The camera in a stabilized head stands on a bridge between two uprights, and we need that bridge. Four a year.

Datum: the centre of its underside. The uprights' inner faces are 370 mm apart and 100 mm wide; each is held by four M6 screws at y ±32, 15 and 45 mm up. The camera plate lies on top, 60 mm up, and takes four M6 screws from below at x ±15, y ±32. The camera weighs 25 kg.

A 110 x 70 mm control board must be housed inside, out of the rain, centred at x 88 and facing down; it has four M3 screws at ±50.5 and ±30.5 from its middle. Cables come down just inside each upright, at x ±157, in grommets for 14 mm holes in an 8 mm wall. A flat cover closes the underside. The gyros steer by this structure, so it mustn't flex.

Strength is no issue: 25 kg in the middle of 370 mm is 245 x 0.37 / 4 = 23 N m. Stiffness is, and so is a sheltered place for the board. An upside-down trough gives both: 370 x 100 x 60 mm, with an 8 mm top and 8 mm sides, closed by the cover below.

I mill it from one block of 6061. Bolted-up plates would be cheaper in metal, but every joint can creep, and the gyros would feel it.

The ends are 20 mm thick, because the M6 threads for the uprights go 14 mm deep and their drill 3 mm further. The long sides carry six M4 threads for the cover in their lower edges.

The board hangs from the top on blind M3 threads, since holes drilled right through would let the rain down onto it. Its 12 mm screws pass a 1.6 mm board and 6 mm spacers, and so reach in 4.4 mm. The threads go 5 mm deep and their drill 1.5 mm further, which leaves 1.5 mm of the 8, and half of that over the drill's point. The camera plate's screws pass up through the same 8 mm from inside. The cable holes sit at x ±157, 1 mm inside the end walls, so the cables drop straight down the uprights.

Six holes do go through the top, and I seal them at assembly. The camera plate's four screw holes are 6.6 mm wide, and the two grommets leave a 10 mm bore round cables of only 5 and 6 mm, so water would run in at all of them. Once the plate's screws are tight, each head gets a bead of neutral-cure silicone all round, from inside. None goes under the heads, where a soft film could let the joint creep. The grommets are filled round their cables with the same silicone. The uprights slide down by up to 121 mm to balance a camera, so the 5 mm cable, which comes from the tilt axis, must have that much slack above its grommet before the silicone goes in.

The part in CadQuery (millimetres):

```python
"""Cradle base."""

import cadquery as cq

SIDES = (1, -1)


def grid(xs, ys):
    return [(x, y) for x in xs for y in ys]


def both(v):
    return v, -v


PITCH = {3: 0.5, 4: 0.7, 5: 0.8, 6: 1, 8: 1.25, 10: 1.5, 12: 1.75, 16: 2}
CORE = {3: 2.5, 4: 3.3, 5: 4.2, 6: 5, 8: 6.8, 10: 8.5, 12: 10.2, 16: 14}
CLEAR = {3: 3.4, 4: 4.5, 5: 5.5, 6: 6.6, 8: 9, 10: 11, 12: 13.5, 16: 17.5}
BOARD_SIZE = (110, 70)
BOARD_BOLTS = grid(both(BOARD_SIZE[0] / 2 - 4.5), both(BOARD_SIZE[1] / 2 - 4.5))
BASE_GROMMET = 14
UPRIGHT_X = 185
UPRIGHT_W = 100
BASE_H, BASE_WALL, BASE_END, BASE_CABLE_X = 60, 8, 20, 157
BASE_BOLT_AT = grid(both(32), (15, 45))
CAMERA_PLATE_BOLTS = grid(both(15), both(32))
BASE_COVER_BOLTS = grid((-150, 0, 150), both((UPRIGHT_W - BASE_WALL) / 2))
CRADLE_BOARD = cq.Plane((88, 0, BASE_H - BASE_WALL), (1, 0, 0), (0, 0, -1))


def tap_blind(body, plane, spots, size, depth):
    return (
        body.copyWorkplane(cq.Workplane(plane))
        .pushPoints(spots)
        .cboreHole(CORE[size], size, depth, depth + 3 * PITCH[size])
    )


pocket = (
    cq.Workplane("XY")
    .rect(2 * (UPRIGHT_X - BASE_END), UPRIGHT_W - 2 * BASE_WALL)
    .extrude(BASE_H - BASE_WALL)
    .edges("|Z")
    .fillet(8)
)
base = cq.Workplane("XY").rect(2 * UPRIGHT_X, UPRIGHT_W).extrude(BASE_H).cut(pocket)

for side in SIDES:
    end = cq.Plane((side * UPRIGHT_X, 0, 0), (0, side, 0), (side, 0, 0))
    base = tap_blind(base, end, BASE_BOLT_AT, 6, 14)
underside = cq.Plane((0, 0, 0), (1, 0, 0), (0, 0, -1))
base = tap_blind(base, underside, BASE_COVER_BOLTS, 4, 10)

top = cq.Workplane("XY", origin=(0, 0, BASE_H))
base = (
    base.copyWorkplane(top)
    .pushPoints(CAMERA_PLATE_BOLTS)
    .hole(CLEAR[6], BASE_WALL)  # sealed round the screws' heads, from inside
)
base = tap_blind(base, CRADLE_BOARD, BOARD_BOLTS, 3, 5)  # blind, to keep the rain off the board
base = (
    base.copyWorkplane(top)
    .pushPoints(grid(both(BASE_CABLE_X), [0]))
    .hole(BASE_GROMMET, BASE_WALL)  # the grommets are filled round their cables
)

result = base
```
